Wanted: 3,000 pins a year to join a case door to its plastic hinge link, free to turn, outdoors. With the middle of the link as datum, the HDPE link ends at ±200 mm in 3 mm walls bored 8.2, a 5 mm spacer of 8.4 bore lies on its top, and the door's faces stand at ±206 with 8.2 bores through 4 mm walls and at least 35 mm of free depth behind; the pin enters from below and must be removable. It takes 100 N sideways at each end from the gasket, carries the 60 N door on whatever stands above the spacer, and must let the link grow over 30 K at about 0.00018 per K.

Rain and a plastic bore call for a smooth rod that does not rust, so I turn the pin from 8 mm stainless 304. At 440 mm long it passes 13 to 15 mm into the door at each end. Chamfers of 1 mm lead it through the bores.

Two grooves, 6 mm in diameter and 0.75 wide, take bought E-clips in the gaps between link and door. The clips' inner faces are 408 mm apart over 405 mm of link and spacer. The 3 mm left covers growth of 400 × 0.00018 × 30 = 2.2 mm and some moulding scatter. The upper clip rests on the spacer and carries the door.

The grooves are the weakest sections. With 100 N acting 9.5 mm from its support, the stress there is at most 950 / 21 = 45 MPa, far below yield.

The model, in OpenSCAD:

```openscad
// Hinge pin; its origin is the middle of the pin, 1 mm above the middle of the link.

$fn = 96;

LINK_H = 400;
PIN_D = 8;
PIN_L = 440;
PIN_PLAY = 3;
PIN_CHAMFER = 1;
SPACER_L = 5;
CLIP_D = 6;
CLIP_T = 0.7;
CLIP_GROOVE = 0.75;
CLIP_Z = (LINK_H + SPACER_L + PIN_PLAY + CLIP_T) / 2;

module pin() {
    r = PIN_D / 2;
    h = PIN_L / 2;
    c = PIN_CHAMFER;
    rotate_extrude()
        polygon([
            [0, -h], [r - c, -h], [r, -h + c],
            [r, h - c], [r - c, h], [0, h]
        ]);
}

// grooves for the clips
module grooves() {
    for (z = [-CLIP_Z, CLIP_Z])
        translate([0, 0, z])
            rotate_extrude()
                translate([PIN_D / 2, 0])
                    square([PIN_D - CLIP_D, CLIP_GROOVE], center = true);
}

difference() {
    pin();
    grooves();
}
```
